- Closes a small air chamber for good. The chamber feeds five soft actuators from one hose.
- Trough: ABS, 71.8 x 11.8 mm outside at its rim, with corners R3.1. Its opening is 68.8 x 8.8 mm with corners R1.6, and the flat rim is 1.5 mm wide.
- Above it, the ceiling of a housing lies 2 mm over the rim and should bear on the lid.
- Air: from 50 kPa of vacuum to 90 kPa of pressure, changing every few seconds. At worst that lifts the lid with 0.09 x 605 = 54 N.
- The joint must be airtight all round, and nothing may drip or flake into the chamber.
- The chamber is never opened again. 20,000 a year.

An airtight joint that is never opened needs neither gasket nor screws. I mould the lid in ABS like the trough and weld it by ultrasound, which takes seconds and brings in no glue that could run inside.

The plate is 2 mm thick, which fills the room under the housing's ceiling. Across the 8.8 mm opening, 90 kPa bends it with 0.09 x 8.8² / 8 = 0.87 N mm per millimetre of length, which is 1.3 MPa. The plan follows the outer edge of the rim.

A pointed ridge, 0.35 mm high, runs round the underside over the middle of the rim. It melts first and forms the seam.

Inside it, a tongue 1.2 mm deep enters the opening with 0.1 mm of play. It centres the lid while it is being welded, and stands between the melt and the air space. All the features point one way, so a plain two-part mould makes it.

The part in CadQuery (millimetres):

```python
"""Distributor lid."""

import cadquery as cq

PORT_Z = 15
MANIFOLD_TOP = 24
CHAMBER_WIDTH = 12
CHAMBER_LENGTH = 72
CHAMBER_DEPTH = 10
CHAMBER_WALL = 1.6


def chamber_plan(inset, z):
    plan = (
        cq.Sketch()
        .rect(CHAMBER_WIDTH - 2 * inset, CHAMBER_LENGTH - 2 * inset)
        .vertices()
        .fillet(3.2 - inset)
        .reset()
    )
    return cq.Workplane("XY", origin=(0, 0, z)).placeSketch(plan)


LID_T = MANIFOLD_TOP - 2 - PORT_Z - CHAMBER_DEPTH / 2

ridge = CHAMBER_WALL / 2
lid = chamber_plan(0.1, 0).extrude(LID_T, taper=1)

# For ultrasonic welding: an energy director that melts into the trough's rim, and a tongue that locates the lid
director = (
    chamber_plan(ridge - 0.25, 0)
    .extrude(-0.35, taper=30)
    .cut(chamber_plan(ridge + 0.25, 0).extrude(-0.35, taper=-30))
)
tongue = (
    chamber_plan(CHAMBER_WALL + 0.1, 0)
    .extrude(-1.2, taper=1)
    .cut(chamber_plan(CHAMBER_WALL + 1.3, -1.2).extrude(1.2, taper=1))
)

result = lid.union(director).union(tongue)
```
